Every sample tube carries its identity underneath, as a 3 mm square laser code that a reader sees from below. This piece carries that code for the life of the sample, from -80 to +100 °C, through wiping with ethanol and sliding over benches.

Take z = 0 at the underside of the finished tube. The tube is clear PP. Its foot is 5.62 mm across at z 1.4, where it steps in to a round spigot of 4.3 mm that ends at z 0.8. In the middle of the spigot's end a gate mark, 1 mm across, may stand 0.1 mm proud. The finished foot must drop through a 5.85 mm hole. The piece must never come off, since a lost code is a lost sample. We need 9.6 million a year.

A code that must never come off shouldn't depend on glue or a press fit. The piece is moulded as a second shot straight onto the tube, in medical PP like the tube's own, so the two fuse; it also shrinks onto the spigot. Black gives the laser mark contrast.

It is a small cup, 1.4 mm high and 5.6 mm across, flush with the foot above it. Its wall round the spigot is about 0.65 mm and its floor 0.6 mm, so it cools evenly. A shallow pocket closes round the gate mark.

The code face is 4.6 mm across; a 3 mm square measures 4.2 mm over its corners and fits. The face lies 0.2 mm inside a guard rim, which touches the bench in its place. The gate is on that rim, off the code.

The part in CadQuery (millimetres):

```python
"""Code base."""

import cadquery as cq

DRAFT = 0.5
STEM_D = 5.6
CODE_H, CODE_D, CODE_GUARD, SPIGOT_D, SPIGOT_H = 1.4, 4.6, 0.2, 4.3, 0.6
PIP_D, PIP_H = 1, 0.1  # the base closes round the pip that the tube's gate leaves

base = (
    cq.Workplane("XY")
    .circle(STEM_D / 2)
    .extrude(CODE_H, taper=-DRAFT)
    .faces("<Z")
    .edges()
    .chamfer(CODE_GUARD / 2)
    # the code face lies inside a guard rim
    .faces("<Z")
    .workplane()
    .circle(CODE_D / 2)
    .cutBlind(-CODE_GUARD)
    # it fuses to the tube's spigot, and shrinks onto it
    .faces(">Z")
    .workplane()
    .circle(SPIGOT_D / 2)
    .cutBlind(-SPIGOT_H)
    .faces(">Z")
    .workplane(offset=-SPIGOT_H)
    .hole(PIP_D, PIP_H)
)

result = base
```
